We need the plate that carries the switchgear of a walk-through air shower. It is wired on the bench, then lowered into an indoor electrical bay at 18 to 26 °C.

Datum: plate centre, x right, y up.

- Behind: two level ribs at y = -95 and 75, with 3.2 mm pilot holes at x = ±310 and 12 mm holes at x = ±262.
- In front: two 540 mm rails on the same lines, held by M5 at x = ±262. They carry the earth of their terminals.
- Ducts 608 mm long at y = -177.5 and -12.5 (25 wide) and 170 (40 wide), each held at x = 0 and ±264.
- Two 25 mm risers at x = -288, held at y = -125, -65, 40 and 110.

Load: switchgear 3.2 + rails 0.4 + ducts 0.8 = 4.4 kg. Room: x from -360 to 434, y from -194 to 264. Quantity: 200 a year.

A flat plate is enough here, because the two ribs back it along the very lines where the rails hang their load. It is laser-cut from 1.5 mm galvanised sheet, 640 x 380 mm, with no folds. The zinc stays bare, so the rails bear on metal and their earth is not cut off by paint.

The height of 380 mm ends flush with the outer edges of the top and bottom ducts. The width puts the edges 10 mm outside the centres of the fixing holes at x = ±310. There an 8 mm screw head stays 5.5 mm clear of the risers, whose outer edge is at x = -300.5.

Four 6.4 mm holes take self-clinching M5 nuts for the rails, so nobody has to hold a nut behind the plate. The nuts' bodies stand in the ribs' 12 mm holes, and the plate still lies flat. Four 4.5 mm holes fix it to the ribs. Thirteen 3.2 mm pilot holes take the ducts' tapping screws.

The part in CadQuery (millimetres):

```python
"""Gear plate."""

import cadquery as cq

STOUT = 1.5
CLEAR = {3: 3.4, 4: 4.5, 5: 5.5, 6: 6.6, 8: 9, 10: 12}  # clearance holes
CLINCH = {5: (6.4, 8.7, 2), 6: (8.7, 11, 4)}  # self-clinching nuts: hole, body, height
PILOT = 3.2
CORNER = 5  # radius at the corners of flat lids and plates


def grid(xs, ys):
    return [(x, y) for x in xs for y in ys]


def row(pitch, count, middle=0):
    return [middle + pitch * (k - (count - 1) / 2) for k in range(count)]


GEAR = (640, 380)
RAIL_YS = (-95, 75)
GEAR_SCREW_XS = row(620, 2)
RAIL_SCREW_XS = row(524, 2)
DUCT_PITCH = 16
DUCT_SCREW_INSET = 40
DUCT_L, RISER_X = 38 * DUCT_PITCH, -18 * DUCT_PITCH
# long, x, y, turn, screws
DUCTS = {"Lower duct": (DUCT_L, 0, -177.5, 0, 3), "Middle duct": (DUCT_L, 0, -12.5, 0, 3), "Upper duct": (DUCT_L, 0, 170, 0, 3),
         "Lower riser": (140, RISER_X, RAIL_YS[0], 90, 2), "Upper riser": (150, RISER_X, RAIL_YS[1], 90, 2)}


def duct_screws(long, screws):
    return grid(row((long - 2 * DUCT_SCREW_INSET) / (screws - 1), screws), [0])


plate = (
    cq.Workplane("XY")
    .rect(*GEAR)
    .extrude(STOUT)
    .edges("|Z")
    .fillet(CORNER)
    .faces(">Z")
    .workplane(origin=(0, 0, 0))
    .pushPoints(grid(GEAR_SCREW_XS, RAIL_YS))
    .hole(CLEAR[4])
    .pushPoints(grid(RAIL_SCREW_XS, RAIL_YS))
    .hole(CLINCH[5][0])  # the rails carry the earth of their terminals
)
for long, x, y, turn, screws in DUCTS.values():
    pilots = (
        cq.Workplane("XY", origin=(x, y, 0))
        .transformed(rotate=(0, 0, turn))
        .pushPoints(duct_screws(long, screws))
        .circle(PILOT / 2)
        .extrude(STOUT)
    )
    plate = plate.cut(pilots)

result = plate
```
